- Carries the electronics between two upright pillars of a robot.
- Datum: midway between the pillars, heights from the floor. The pillars are 40 mm wide, at x = ±90, with M5 threads at 520, 820 and 1,120.
- Rear side: computer (M4, 75 mm square, centred at 977), router and amplifier (M4 at ±35; 545 and 620), control board on M3 standoffs (±27; 1,065 and 1,139).
- Front side: safety controller, M4 at ±35, 582.
- A switch panel stands on the rear with M4 screws at ±25, 675 and 875. Someone hits its stop button with 100 N.
- Leads cross from front to back near 770. Two screen leads with RJ45-size plugs cross at ±52, 1,075.
- Units weigh about 3 kg in all. Saturated air.
- One a year, wired on the bench.

If everything hangs on one flat panel, the electronics can be wired and tested on a bench and then fixed with six screws. Laser cutting places every hole at once, and the sheet needs no bend.

The panel is 220 mm wide, to the pillars' outer sides, and 652 mm high, from 500 to 1,152. I use 3 mm aluminium. A 100 N blow midway across the 180 mm between screws gives 4.5 N m. Over an assumed 100 mm of height that is 30 MPa, far below yield.

A window of 90 × 110 mm with 15 mm corners lets leads cross behind the switches. On a bare cut edge, leads that sway as the robot drives can chafe through, the stop button's among them. So a rubber edge strip for 3 mm sheet, about 375 mm long, is pushed on and glued all round it before the panel is wired. It takes some 2 mm off each side, which still leaves the leads about 86 × 106 mm. Two 28 mm holes take grommets for the screen's plugs. The switch panel's holes are 5.4 mm and the standoffs' 4.2 mm, for pressed-in fasteners, so no loose nut has to be held behind the sheet. The alloy, 5052, stands damp air well.

The part in build123d (millimetres):

```python
"""Electronics panel. Lies flat; its y is the robot's height."""

from build123d import *

CLEAR = {3: 3.4, 4: 4.5, 5: 5.5, 6: 6.6, 8: 9, 10: 11}  # clearance holes by thread
SHEET = 3
PILLAR_X = 90
PILLAR_Y = -33
PILLAR_W = 40
PILLAR_SIDE = PILLAR_X + PILLAR_W / 2
PANEL_Z0, PANEL_Z1, PANEL_SCREWS_Z = 500, 1152, (520, 820, 1120)
COMPUTER_Z = 977
COMPUTER_VESA = 75
ROUTER_Z = 545
AMPLIFIER_Z = 620
BOX_PITCH = 70
SAFETY_Z = 582
SWITCH_Z = 775
SWITCH_H = 166
SWITCH_PITCH = SWITCH_H + 34
CAMERA_Z = 754
CONTROL_Z = 1102
CONTROL_HOLES = [(x, y) for x in (-37, 37) for y in (-27, 27)]
SIDES = (1, -1)
CUT = Mode.SUBTRACT


def square(pitch, x=0, y=0):
    return [(x + i * pitch / 2, y + j * pitch / 2) for i in SIDES for j in SIDES]


def pair(x, y=0):
    return [(x, y), (-x, y)]


def rod(d, z0, z1, places=((0, 0),), mode=Mode.ADD, on=Location()):
    with Locations(*(on * Pos(x, y, (z0 + z1) / 2) for x, y in places)):
        Cylinder(d / 2, abs(z1 - z0), mode=mode)


def bore(d, z0, z1, places=((0, 0),), on=Location()):
    rod(d, z0, z1, places, CUT, on)


def rounded(size, radius, plane=Plane.XY, at=(0, 0)):
    with BuildSketch(plane) as sketch:
        with Locations(at):
            RectangleRounded(*size[:2], radius)
    return sketch.sketch


PILLARS = pair(PILLAR_X, PILLAR_Y)
PANEL_SCREWS = [(x, z) for z in PANEL_SCREWS_Z for x, _ in PILLARS]
UNIT_SCREWS = square(COMPUTER_VESA, 0, COMPUTER_Z) + pair(BOX_PITCH / 2, ROUTER_Z) + pair(BOX_PITCH / 2, AMPLIFIER_Z)
SWITCH_SCREWS = [(x, SWITCH_Z + end * SWITCH_PITCH / 2) for x in (25, -25) for end in SIDES]
SAFETY_SCREWS = pair(BOX_PITCH / 2, SAFETY_Z)
CONTROL_STANDS = [(v, CONTROL_Z + u) for u, v in CONTROL_HOLES]  # the board stands on end, its USB socket to the left
SCREEN_WAY_X, SCREEN_WAY_Z, SCREEN_WAY_D = 52, 1075, 28  # these grommets pass an RJ45 plug

with BuildPart() as part:
    extrude(rounded((2 * PILLAR_SIDE, PANEL_Z1 - PANEL_Z0), 8, at=(0, (PANEL_Z0 + PANEL_Z1) / 2)), SHEET)
    extrude(rounded((90, 110), 15, at=(0, CAMERA_Z + 15)), SHEET, mode=CUT)  # a rubber strip goes round this edge, for the leads
    bore(CLEAR[5], 0, SHEET, PANEL_SCREWS)
    bore(CLEAR[4], 0, SHEET, UNIT_SCREWS + SAFETY_SCREWS)
    bore(5.4, 0, SHEET, SWITCH_SCREWS)
    bore(4.2, 0, SHEET, CONTROL_STANDS)
    bore(SCREEN_WAY_D, 0, SHEET, pair(SCREEN_WAY_X, SCREEN_WAY_Z))

result = part.part
```
